- Protects a small circuit board and its plugs on the back of a robot finger's link, and carries the board.
- Datum: X across from the finger's mid-width, Y to the back from the joints' axes, Z to the tip from the board's middle. Each finger has two such places; the sizes are those of the tighter one.
- Drive case below: X ±11.75, its back at Y 9.8.
- Link plate on the left: outer face at X −13.75, ends at Z 1.2. M1.6 threads at Y 5.5, Z −2.5 and −7.
- Next joint's axis: Y 0, Z 11. Its side plates swing at X ±11.75 to ±13.75, sweep a radius of 12 and have screw heads on the left outer face.
- Board: 21 × 21 × 1, from X −11 to 10, with M1.6 screws at X −8 and 7.2, Z 0, on a 1 mm insulating film. Its parts face the drive and need 4 mm.
- Flat cables plug in at both ends.
- Knocks and snags in use; 600 a year.

A board on the back of a moving link needs a roof, open ends for the plugs and one firm foot. That is a folded strip: 1 mm 5052 sheet, laser-cut and bent twice. 5052 takes the 1 mm inside radius without cracking, and 600 a year don't need a mould.

The roof's inside lies at Y 15.8. Film and board take 2 mm, which leaves 4 mm down to the drive. Two countersunk holes in the roof carry the board.

The left leg is the foot, with two 1.8 mm holes over the link's threads. Its low part stops at Z 1.2, where the plate ends, because the next joint's screw heads swing past there. Above Y 12.8 it runs the full 21 mm, clear of the 12 mm sweep.

The right leg is short. It ends at Y 10.2, 0.4 mm above the case, and its outer face at X 11.3 passes 0.45 mm inside the swinging plate. Its lower edge flares 2.5 mm towards the tip.

The model, in FreeCAD:

```python
"""Finger cover."""

import FreeCAD as App
import Part
from FreeCAD import Vector
import math

HALF_WIDTH = 9.8
PAD_Z = 11.75
PLATE_T = 2
PLATE_START = 9.8
SIDE = PAD_Z + PLATE_T
SHEET_T, COVER_HALF, COVER_BACK, COVER_LIP, COVER_FLARE = 1, 10.5, 16.8, 12.8, 2.5
COVER_AT = 11
FLANGE_EDGE = 3
FLANGE_Y = 5.5
FLANGE_SCREWS = (2.5, 7)
LINK_BOARD_SCREWS = [(-8, 0), (7.2, 0)]
XY = App.Rotation()
YZ = App.Rotation(Vector(1, 1, 1), 120)
HEAD = {1.6: 3, 2: 3.8, 2.5: 4.7, 3: 5.5}  # ISO 7046
CLEAR = {1.6: 1.8, 2: 2.2, 2.5: 2.7, 3: 3.2, 4: 4.5, 8: 8.5}


def countersunk(size, depth, mouth):
    """It takes the head's cone."""
    r, sink = CLEAR[size] / 2, HEAD[size] / 2
    down = Vector(0, -1, 0)
    cone = Part.makeCone(sink, r, sink - r, mouth, down)
    shank = Part.makeCylinder(r, depth - (sink - r), mouth + down * (sink - r), down)
    return cone.fuse(shank)


def outline(points):
    """A polygon of (x, y) or (x, y, corner radius), with right angles at the rounded corners."""
    corners = [Vector(p[0], p[1], 0) for p in points]
    ends, arcs = [], []
    for i, p in enumerate(points):
        corner, r = corners[i], p[2] if len(p) > 2 else 0
        back = (corners[i - 1] - corner).normalize()
        ahead = (corners[(i + 1) % len(corners)] - corner).normalize()
        first, last = corner + back * r, corner + ahead * r
        middle = corner + (back + ahead) * (r * (1 - math.sqrt(0.5)))
        ends.append((first, last))
        arcs.append(Part.Arc(first, middle, last).toShape() if r else None)
    edges = []
    for i, arc in enumerate(arcs):
        if arc:
            edges.append(arc)
        start, end = ends[i][1], ends[(i + 1) % len(ends)][0]
        if (end - start).Length > 1e-6:
            edges.append(Part.LineSegment(start, end).toShape())
    return Part.Face(Part.Wire(edges))


def pad(sketch, start, end, plane=XY):
    """Extrudes a sketch between two heights over a plane."""
    solid = sketch.extrude(Vector(0, 0, end - start))
    solid.Placement = App.Placement(plane.multVec(Vector(0, 0, start)), plane)
    return solid


COVER_LEFT, COVER_RIGHT, COVER_EDGE = -SIDE - SHEET_T, PAD_Z - 0.45, HALF_WIDTH + 0.4  # the short leg clears the swinging cheek and the case


def cover_legs(toward):
    """The outlines in y and z of the flange and of the short leg, below their bends."""
    bend, step = COVER_BACK - 2 * SHEET_T, toward * (PLATE_START - COVER_AT)
    flange = [(bend, -toward * COVER_HALF), (COVER_LIP, -toward * COVER_HALF), (COVER_LIP, step, 0.5), (FLANGE_EDGE, step, 1),
              (FLANGE_EDGE, toward * COVER_HALF, 1), (bend, toward * COVER_HALF)]
    leg = [(bend, -COVER_HALF), (COVER_EDGE, -COVER_HALF), (COVER_EDGE, COVER_HALF + COVER_FLARE), (bend, COVER_HALF)]
    return flange, leg


def flange_screws(toward):
    return [(FLANGE_Y, toward * z) for z in FLANGE_SCREWS]


toward = -1

bend, inside, t = COVER_BACK - 2 * SHEET_T, COVER_BACK - SHEET_T, SHEET_T
flange, leg = cover_legs(toward)
back = [(COVER_LEFT, bend), (COVER_LEFT, COVER_BACK, 2 * t), (COVER_RIGHT, COVER_BACK, 2 * t), (COVER_RIGHT, bend),
        (COVER_RIGHT - t, bend), (COVER_RIGHT - t, inside, t), (COVER_LEFT + t, inside, t), (COVER_LEFT + t, bend)]

cover = pad(outline(back), -COVER_HALF, COVER_HALF)
cover = cover.multiFuse([
    pad(outline(flange), COVER_LEFT, COVER_LEFT + t, YZ),
    pad(outline(leg), COVER_RIGHT - t, COVER_RIGHT, YZ),
]).removeSplitter()

for y, z in flange_screws(toward):
    cover = cover.cut(Part.makeCylinder(CLEAR[1.6] / 2, 3 * t, Vector(COVER_LEFT - t, y, z), Vector(1, 0, 0)))
for x, z in LINK_BOARD_SCREWS:
    cover = cover.cut(countersunk(1.6, SHEET_T, Vector(x, COVER_BACK, z)))

result = cover.removeSplitter()
Part.show(result)
```
